- The stator of a reversible six-vane air motor.
- Datum: the rotor's axis; z = 0 at the front end; +Y up.
- Housing bore: 41.0 mm. Flat end plates at z = 0 and 30 clamp it.
- Rotor: 26.9 mm across. Vanes may stand out 3.3 mm at most. At +Y the rotor should all but touch the wall.
- Air comes and goes through 5 mm holes in the rear plate at X = ±14, Y = 5.5. They swap roles in reverse.
- Exhaust leaves through housing slots at the top, z = 3.3 to 20.3.
- Under those slots lies a felt pad, 2 mm thick, 25 degrees to each side of +Y, full length.
- A 3 mm pin at Y = 16.8 runs through and keys the motor.
- Notches in the rear plate's rim, 42 degrees to each side of +Y, 8.5 mm wide and 2.5 mm deep, bring vented air that must reach the exhaust.
- 6.3 bar, oil mist, damp; vane tips rub at up to about 10,000 rpm. 8,000 a year.

The rotor's size and the vanes' reach fix the bore: 30.2 mm, set 1.6 mm below the axis. That leaves 0.05 mm at the top, which separates the two ports, and 3.25 mm at the bottom.

Each port is a 5 mm wide slot, milled 8 mm deep from the rear face, that opens into the bore beside the sealing line. Two 4 mm slots at the bottom let the air out. It runs up round a waist, turned about the bore's axis so that an even 2.3 mm wall remains, to the felt's seat at the top. Under the pin's groove 1.75 mm is left, and there pressure puts only 0.63 × 15.1 / 1.75 = 5 MPa in the wall.

The rim notches, the felt's seat and the pin's groove run the full length, so they are pressed in with the sintered blank and need no milling. The steel is hardened to 50 HRC against the vanes, then ground to 40.96 mm outside.

The part in CadQuery (millimetres):

```python
"""Cylinder."""

from math import atan2, cos, degrees, hypot, radians, sin
import cadquery as cq

CYLINDER_L = 30
MOTOR_BORE = 41
CYLINDER_BORE, ECCENTRIC, CARTRIDGE_D = 30.2, 1.6, MOTOR_BORE - 0.04
PORT, PORT_END, PORT_D, PORT_DEPTH = (14, 5.5), (8.5, 11), 5, 8
WAIST, WAIST_R, EXHAUST_Z, EXHAUST_W, EXHAUST_Y = (3, 20.5), 17.4, (7.5, 16), 4, -15.2  # the room round the waist is the exhaust's expansion chamber
FLUE_ANGLE, FLUE_W, FLUE_DEPTH, FELT_T, FELT_ANGLE = 42, 8.5, 2.5, 2, 50
KEY_Y = 16.8
KEY_HOLE = 3.1


def polar(r, angle):
    return cq.Vector(r * cos(radians(angle)), r * sin(radians(angle)))


def slots(start, end, width, height):
    """A slot and its mirror image."""
    dx, dy = end[0] - start[0], end[1] - start[1]
    slot = (
        cq.Workplane("XY")
        .moveTo((start[0] + end[0]) / 2, (start[1] + end[1]) / 2)
        .slot2D(hypot(dx, dy) + width, width, degrees(atan2(dy, dx)))
        .extrude(height)
    )
    return slot.union(slot.mirror("YZ"))


FLUE_MIDDLE = polar(MOTOR_BORE / 2, 90 - FLUE_ANGLE)
FLUE_ENDS = [FLUE_MIDDLE + polar(way * (FLUE_W / 2 - FLUE_DEPTH), -FLUE_ANGLE) for way in (-1, 1)]


def flues(height):
    """Two notches in the rim, which lead the vented air from the rear plate's notches to the exhaust chamber."""
    return slots(*[(end.x, end.y) for end in FLUE_ENDS], 2 * FLUE_DEPTH, height)


def felt_section(thickness, height):
    corners = [polar(MOTOR_BORE, 90 + way * FELT_ANGLE / 2) for way in (-1, 1)]
    sector = cq.Workplane("XY").polyline([(0, 0)] + [(p.x, p.y) for p in corners]).close().extrude(height)
    return (
        cq.Workplane("XY")
        .circle(MOTOR_BORE / 2 - FELT_T + thickness)
        .circle(MOTOR_BORE / 2 - FELT_T)
        .extrude(height)
        .intersect(sector)
    )


# With a seat for the felt pad, and under that a groove for the motor pin.
key_groove = (
    cq.Workplane("XY")
    .moveTo(0, KEY_Y + KEY_HOLE)
    .slot2D(3 * KEY_HOLE, KEY_HOLE, 90)
    .extrude(CYLINDER_L)
)
cylinder = (
    cq.Workplane("XY")
    .circle(CARTRIDGE_D / 2)
    .extrude(CYLINDER_L)
    .cut(flues(CYLINDER_L))
    .cut(felt_section(2 * FELT_T, CYLINDER_L))
    .cut(key_groove)
)

bore = cq.Workplane("XY", origin=(0, -ECCENTRIC, 0)).circle(CYLINDER_BORE / 2).extrude(CYLINDER_L)
waist = (
    cq.Workplane("XY", origin=(0, -ECCENTRIC, WAIST[0]))
    .circle(MOTOR_BORE)
    .circle(WAIST_R)
    .extrude(WAIST[1] - WAIST[0])
)
ports = slots(PORT, PORT_END, PORT_D, PORT_DEPTH).translate((0, 0, CYLINDER_L - PORT_DEPTH))
cylinder = cylinder.cut(bore).cut(waist).cut(ports)

for z in EXHAUST_Z:
    exhaust = cq.Workplane("XY", origin=(0, EXHAUST_Y - 5, z)).box(MOTOR_BORE, 10, EXHAUST_W)
    cylinder = cylinder.cut(exhaust)

result = cylinder
```
